Two of these cross members tie the shoulder brackets of a child's rehabilitation robot to its upright spine; four are needed a year, for dry rooms. From the middle of the beam's front face, the spine's flat back, 15 mm wide, lies at 0 and takes an M4 bolt there; the brackets' flat feet are flush with it, from 108 to 140 mm on either side, with M4 bolts at 119 mm. The beams' bolt lines are 66 mm apart, and a 49 mm high block of each bracket stands midway between them. An electronics box is clamped behind the lower beam by the middle bolt, and its other support holds it 15 mm off the spine. With both hip drives stalled, the spine pushes or pulls at the middle with about 360 N, square to the front face.

The brackets' block leaves 8.5 mm from each bolt line, and the electronics box wants a beam 15 mm deep. Stock 15 × 15 mm aluminium box section meets both, with 1 mm to spare beside the block. At four a year it needs only a saw and a drilling jig.

The beam works as a bar on two supports 238 mm apart, loaded in the middle: 360 × 238 / 4 = 21.4 N m. The bolt hole lies in the two most stressed walls. With a 1.5 mm wall, what remains there has a section modulus of about 253 mm³, so the stress is 85 MPa, about half the yield of 6063-T6.

The three holes are 4.3 mm, close on M4, and go right through. I cut the beam 270 mm long, which puts the outer holes 16 mm from its ends and leaves room for a ribbed end plug 10 mm deep. It is symmetrical, so it can't be fitted the wrong way round.

CAD program (CadQuery, mm):

```python
"""Shoulder beam. The origin is on its axis, at one end; the middle of its front face is at (135, -7.5, 0)."""

import cadquery as cq

M4_CLOSE = 4.3
BOX, BOX_WALL = 15, 1.5  # aluminium box section
FOOT_BOLT_LINE = 119  # the outriggers' three bolts
BEAM = 270

result = (
    cq.Workplane("YZ")
    .rect(BOX, BOX)
    .rect(BOX - 2 * BOX_WALL, BOX - 2 * BOX_WALL)
    .extrude(BEAM)
    .copyWorkplane(cq.Workplane("XZ", origin=(BEAM / 2, BOX / 2, 0)))
    .rarray(FOOT_BOLT_LINE, 1, 3, 1)
    .circle(M4_CLOSE / 2)
    .cutBlind(BOX)
)
```
